This is the middle of a cart's nose, between a skirt below and a scanner slot above. It holds the front controls and sensors. Angles are from straight ahead, radii from the cart's centre, heights from the floor.

- Spans 25.5° each side, where it meets corner pieces. Outer face: radius 411.8 at height 108, leaning in 3° up to 185.
- Skirt inside at radius 407, top edge at 108; the panel reaches behind it.
- Stop button, head 36 mm across and 33 mm high, for the keyed 22.3 mm hole of IEC 60947-5-1 (notch 3.2 wide, to 12.95 from the axis). It may not stand out past radius 420.
- One push button and one service socket, 16.2 mm holes.
- Two M18 ultrasonic sensors with 30 mm heads, at 7.5° each side, height 160.
- Obstacle camera, 19 x 23 nose, centre at height 162, seated 398 ahead, on two 2.9 mm tapping screws 56 apart.
- 200 a year, indoors; any tooling must be cut on our own mills.

Curved walls, deep recesses and screw bosses in one piece call for a moulding. ABS in an aluminium tool suits 200 a year and an in-house mill.

The wall is 3 mm thick. At the waist it steps in to a 2.5 mm flange that reaches 10 mm down behind the skirt, for the bond.

The stop button decides the pockets. On the wall itself, its 33 mm high head would stand well past radius 420. On a pocket floor at radius 382 it ends at 415. A second, equal pocket holds the push button and the socket. Both pockets are 96 x 62 mm at the opening's nominal size, open straight ahead along the mould's pull and have 1.5° of draft.

Their floors face 17° outwards, parallel to the wall in plan, so holes in them would lock the mould. They are drilled afterwards, and the stop button's is notched. The sensors sit in 0.5 mm recesses. Two tapered bosses with 2.3 mm pilot holes take the camera's screws.

The model, in build123d:

```python
"""Front panel."""

import functools
import math
from build123d import *

END_R, HALF_W, CORNER_R = 393, 234, 100
CORNER_Y = HALF_W - CORNER_R
CORNER_X = math.sqrt((END_R - CORNER_R) ** 2 - CORNER_Y**2)
END_ANGLE = math.degrees(math.atan2(CORNER_Y, CORNER_X))
WAIST_Z = 108
SLOT_Z = 185
CHAMFER_Z = 238
TOP_Z = 257
SKIRT_OUT, CHAMFER_OUT, DRAFT = 18, 12, 3
SKIRT_T = 4
SHELL_T = 3
RIB_T = 2.5
BOND = 0.2
LAP = 10  # the panel reaches this far down behind the skirt
BACK_OUT = SKIRT_OUT - SKIRT_T - BOND
INNER_OUT = BACK_OUT - RIB_T
PANEL_ANGLE = 25.5
PANEL_Y = 175
POCKET_ANGLE, POCKET_Y, POCKET_W, POCKET_R, POCKET_FILLET, MOULD_DRAFT = 17, 119, 96, 6, RIB_T / 2, 1.5
STATION_HOLE, BUTTON_HOLE = 22.3, 16.2  # for 22 mm and 16 mm control station devices
STATION_NOTCH = (3.2, 24.1 - STATION_HOLE / 2)  # IEC 60947-5-1 key notch: its width, and its reach from the axis
FRONT_POCKET_Z, FRONT_FLOOR = (116, 178), 382
REAR_POCKET_Z = (147, 223)
KEY_FLOOR = 390
SONAR_ANGLE, SONAR_Z, SONAR_SUNK, SONAR = 7.5, 160, 0.5, (18, 15, 30, 1.2)  # thread, length, head and its height
EYE_W, EYE_H, EYE_Z, EYE_X, EYE_SCREW_Y, EYE_SEAM_ANGLE = 20, 24, 162, -398, 28, 5
GROOVE = (1, 0.5)  # width and depth of the seams beside the obstacle camera
TUB_TOP = 245
BRIDGE_T = 8
BRIDGE_Z = TUB_TOP + BRIDGE_T
FOOT_T = 12
PLATE_Z = BRIDGE_Z + FOOT_T
CHANNEL_X = 370
COVER_X = 410
COVER_TOP = 958
COVER_MID = (CHANNEL_X + COVER_X) / 2
STOP_BUTTON_Y = 283
SIDES = (-1, 1)
UP = (Align.CENTER, Align.CENTER, Align.MIN)
DOWN = (Align.CENTER, Align.CENTER, Align.MAX)


def facing(angle, radius, z, centre=(0, 0)):
    """An upright plane that looks away from centre, or towards it if radius is negative; its y points up."""
    c, s = math.cos(math.radians(angle)), math.sin(math.radians(angle))
    return Plane((centre[0] + radius * c, centre[1] + radius * s, z), (-s, c, 0), (c, s, 0))


def shell_out(z):
    return CHAMFER_OUT + (CHAMFER_Z - z) * math.tan(math.radians(DRAFT))


def plan(out, z=0):
    """The outline of the chassis."""
    big, small, side = END_R + out, CORNER_R + out, HALF_W + out
    x, y = big * math.cos(math.radians(END_ANGLE)), big * math.sin(math.radians(END_ANGLE))
    with BuildSketch(Plane.XY.offset(z)) as outline:
        with BuildLine():
            for e in SIDES:
                Line((-e * CORNER_X, e * side), (e * CORNER_X, e * side))
                RadiusArc((e * CORNER_X, e * side), (e * x, e * y), small)
                RadiusArc((e * x, e * y), (e * x, -e * y), big)
                RadiusArc((e * x, -e * y), (e * CORNER_X, -e * side), small)
        make_face()
    return outline.sketch


@functools.cache
def hull(*rows):
    """A body through the plan at each (out, z)."""
    with BuildPart() as body:
        loft([plan(out, z) for out, z in rows], ruled=True)
    return body.part


def block(xs, ys, zs):
    return Solid.make_box(*(abs(b - a) for a, b in (xs, ys, zs)), Plane((min(xs), min(ys), min(zs))))


def window(plane, width, low, high, radius, along=0):
    """A rounded rectangle on an upright plane; a radius of half its width makes it a slot."""
    with BuildSketch(plane) as outline:
        with Locations((along, (low + high) / 2)):
            if radius < width / 2:
                RectangleRounded(width, high - low, radius)
            else:
                SlotOverall(high - low, width, rotation=90)
    return outline.sketch


FRONT_KEYS = [facing(180 + s * POCKET_ANGLE, FRONT_FLOOR, 0).location for s in SIDES]
REAR_KEYS = facing(-POCKET_ANGLE, KEY_FLOOR, 0).location
PANEL_MID = sum(REAR_POCKET_Z) / 2
STOP_BUTTONS = [FRONT_KEYS[0] * Pos(0, 156), REAR_KEYS * Pos(-24, PANEL_MID), *[Pos(e * COVER_MID, -e * STOP_BUTTON_Y, COVER_TOP) for e in SIDES]]
PUSH_BUTTONS = [FRONT_KEYS[1] * Pos(-6, 140), *[REAR_KEYS * Pos(24, PANEL_MID + s * 17) for s in SIDES]]
SERVICE_SOCKET = FRONT_KEYS[1] * Pos(12, 160)
SONARS = [facing(180 + s * SONAR_ANGLE, END_R + shell_out(SONAR_Z) - SONAR_SUNK, SONAR_Z).location * Rot(-DRAFT, 0, 0) for s in SIDES]
EYE = facing(0, EYE_X, EYE_Z).location


def station_key(width, reach, length):
    """A key, or the room for one, on top of a 22 mm barrel that lies under z = 0."""
    return block((-width / 2, width / 2), (0, reach), (-length, 0))


def nose_body(core):
    """The black wall round the front steps in at the waist, to a flange behind the skirt."""
    flange, ledge, inset = (INNER_OUT, WAIST_Z + RIB_T, SHELL_T) if core else (BACK_OUT, WAIST_Z, 0)
    return hull((flange, 0), (flange, ledge + 0.05), (shell_out(ledge) - inset, ledge + 0.2), (shell_out(PLATE_Z) - inset, PLATE_Z))


def front_sector(first, last, low, high):
    """The room between two angles from straight ahead."""
    with BuildSketch(Plane.XY.offset(low)) as sector:
        Polygon((0, 0), *[(-2 * END_R * math.cos(math.radians(a)), -2 * END_R * math.sin(math.radians(a))) for a in (first, last)], align=None)
    return Solid.extrude(sector.sketch.face(), (0, 0, high - low))


def pocket(floor, heights, core):
    """It opens along x; its floor is parallel to the wall."""
    t, end = RIB_T * core, math.copysign(1, floor.z_dir.X)
    across = math.copysign(POCKET_Y, floor.z_dir.Y) * (abs(floor.z_dir.Y) > 0.1)
    with BuildPart() as room:
        extrude(window(Plane.YZ.offset(end * (END_R + 2 * LAP)), POCKET_W + 2 * t, heights[0] - t, heights[1] + t, POCKET_R + t, across), -end * CORNER_R, taper=MOULD_DRAFT)
        split(bisect_by=floor.offset(-t))
        fillet(room.faces().sort_by(Axis(floor.origin, floor.z_dir))[0].edges(), POCKET_FILLET + t)
    return room.part


def pocketed(wall, floors, heights, core):
    with BuildPart() as body:
        add(wall)
        add([pocket(Plane(p), heights, core) for p in floors], mode=Mode.SUBTRACT)
        if core:
            fillet(body.edges(Select.NEW), POCKET_FILLET)  # the pockets' roots, behind the wall
    return body.part


def front_panel_body(core):
    with BuildPart() as body:
        add(pocketed(nose_body(core), FRONT_KEYS, FRONT_POCKET_Z, core))
        with Locations(*[p * Pos(0, 0, -SHELL_T * core) for p in SONARS]):
            Cylinder(SONAR[2] / 2 + 0.3, 2, align=UP, mode=Mode.SUBTRACT)
        if not core:
            with Locations(*[facing(180 + s * EYE_SEAM_ANGLE, END_R + shell_out(EYE_Z), EYE_Z).location * Rot(-DRAFT, 45, 0) for s in SIDES]):
                Box(GROOVE[1] * math.sqrt(2), TOP_Z, GROOVE[1] * math.sqrt(2), mode=Mode.SUBTRACT)
    return body.part


def front_panel_moulding():
    with BuildPart() as extent:
        add(front_sector(-PANEL_ANGLE, PANEL_ANGLE, WAIST_Z - LAP, SLOT_Z))
        add(block((0, -2 * END_R), (4 - PANEL_Y, PANEL_Y - 4), (WAIST_Z, SLOT_Z - 1)))  # takes in the pockets
    with BuildPart() as panel:
        add(front_panel_body(False))
        add(front_panel_body(True), mode=Mode.SUBTRACT)
        add(extent.part, mode=Mode.INTERSECT)
        with Locations(*[EYE * Pos(s * EYE_SCREW_Y, 0) for s in SIDES]):
            Cone(3.3, 3.1, 8.5, align=DOWN)
            Cylinder(2.3 / 2, 7, align=DOWN, mode=Mode.SUBTRACT)
        extrude(window(Plane(EYE), EYE_W + 1, -EYE_H / 2 - 0.5, EYE_H / 2 + 0.5, 2), -2 * LAP, mode=Mode.SUBTRACT)
    return panel.part


with BuildPart() as panel:
    add(front_panel_moulding())
    for spots, d in ((SONARS, SONAR[0] + 0.3), ([STOP_BUTTONS[0]], STATION_HOLE), ([PUSH_BUTTONS[0], SERVICE_SOCKET], BUTTON_HOLE)):
        with Locations(*spots):
            Hole(d / 2, 2 * SHELL_T)
    with Locations(STOP_BUTTONS[0]):
        add(station_key(*STATION_NOTCH, 2 * RIB_T), mode=Mode.SUBTRACT)

result = panel.part
```
